Each leg of a 2.2 kg robot turns about a vertical axis under a servo. The servo's shaft should give torque only, so a ball bearing round its horn carries the leg. This part joins horn and bearing. Datum: the bearing's lower face; heights count upwards.

- Horn: a disc 20 mm across and 3 mm thick, its lower face at 1.5 mm, with four M2 threads on a 15 mm circle.
- Bearing: 25 × 32 × 4 mm. The inner ring's outside is 27 mm across, and only this ring may be touched.
- A disc is clamped against the lower face by the horn's screws, which pass through this part.
- The room above the bearing is 30 mm across and ends at 7 mm.
- Loads: 22 N, mostly along the axis, about 1 N m of tipping, 1.3 N m of torque at stall.
- Horn and bearing must run true to each other.
- Two a year.

Horn and bearing share an axis, and the part between them is round: a turned cup in 6061-T6. The horn's pocket and the bearing's seat are cut in one chucking, so they run true.

The pocket is 20.05 mm wide, 0.05 mm over the horn. The seat outside is 25.01 mm, a light press in the ring. Between them stands a wall of 2.5 mm. Above the seat, a flange 1 mm thick and 27 mm across backs the inner ring and stays 1.5 mm clear of the bore around it.

The closed end is 1.3 mm thick: it reaches from 0.2 mm above the bearing's lower face to the horn's face at 1.5 mm. Four 2.4 mm holes let the horn's screws through; a 6.5 mm hole opens the middle. The cup is 4.8 mm high and leaves 2 mm above it. Lead-ins of 0.3 mm help the horn and the ring to start straight.

The closed end lies those 0.2 mm inside the bearing so that the disc surely clamps the ring. A ring of this size may be up to 0.12 mm narrower than 4 mm; with a flush end the disc would then land on the cup and leave the ring to its press fit. Now even the narrowest ring stands 0.08 mm proud.

CAD program (FreeCAD, mm):

```python
"""Yaw hub. A cup over the horn, with the inner ring's seat outside. Origin: on the axis, at the bearing's lower face; +Z points down, so heights above that face are negative here"""

import math
import FreeCAD as App
import Part
from FreeCAD import Vector

M2_CLEAR = 2.4
EDGE_BREAK = 0.3  # the lead-in of the bearing's seat and of the horn's pocket
HORN_D = 20
HORN_CIRCLE = 15
HORN_SCREW_ROOM = 6.5  # the hole in the middle; this horn has no centre screw
YAW_BORE = 25
YAW_W = 4
YAW_INNER_D = 27
YAW_PRESS, PILOT_PLAY = 0.01, 0.05  # the inner ring is pressed on; the hub centres on the horn
YAW_HUB_FLOOR = 1.5  # from the bearing's lower face to the horn's
YAW_HUB_SINK = 0.2  # the closed end lies this far inside the bearing, so that the disc clamps even a ring 0.12 under width
YAW_HUB_FLANGE = 1


def horn_holes():
    half = HORN_CIRCLE / 2 * math.sqrt(0.5)
    return [(a * half, b * half) for a in (-1, 1) for b in (-1, 1)]


def holes(level, thick, diameter, centres):
    return [Part.makeCylinder(diameter / 2, thick, Vector(x, y, level)) for x, y in centres]


def horn_seat(level, thick):
    """Mates with a 20 mm disc horn: holes for four M2 on a 15 mm circle, and one in the middle."""
    return holes(level, thick, M2_CLEAR, horn_holes()) + holes(level, thick, HORN_SCREW_ROOM, [(0, 0)])


seat, pocket, top, edge = (YAW_BORE + YAW_PRESS) / 2, (HORN_D + PILOT_PLAY) / 2, -YAW_W - YAW_HUB_FLANGE, EDGE_BREAK
end = -YAW_HUB_SINK
profile = [(0, end), (seat - edge, end), (seat, end - edge), (seat, -YAW_W), (YAW_INNER_D / 2, -YAW_W), (YAW_INNER_D / 2, top), (pocket + edge, top),
           (pocket, top + edge), (pocket, -YAW_HUB_FLOOR), (0, -YAW_HUB_FLOOR)]
points = [Vector(x, 0, z) for x, z in profile]
hub = Part.Face(Part.makePolygon(points + points[:1])).revolve(Vector(0, 0, 0), Vector(0, 0, 1), 360)
hub = hub.cut(horn_seat(-YAW_HUB_FLOOR, YAW_HUB_FLOOR))

result = hub
Part.show(result)
```
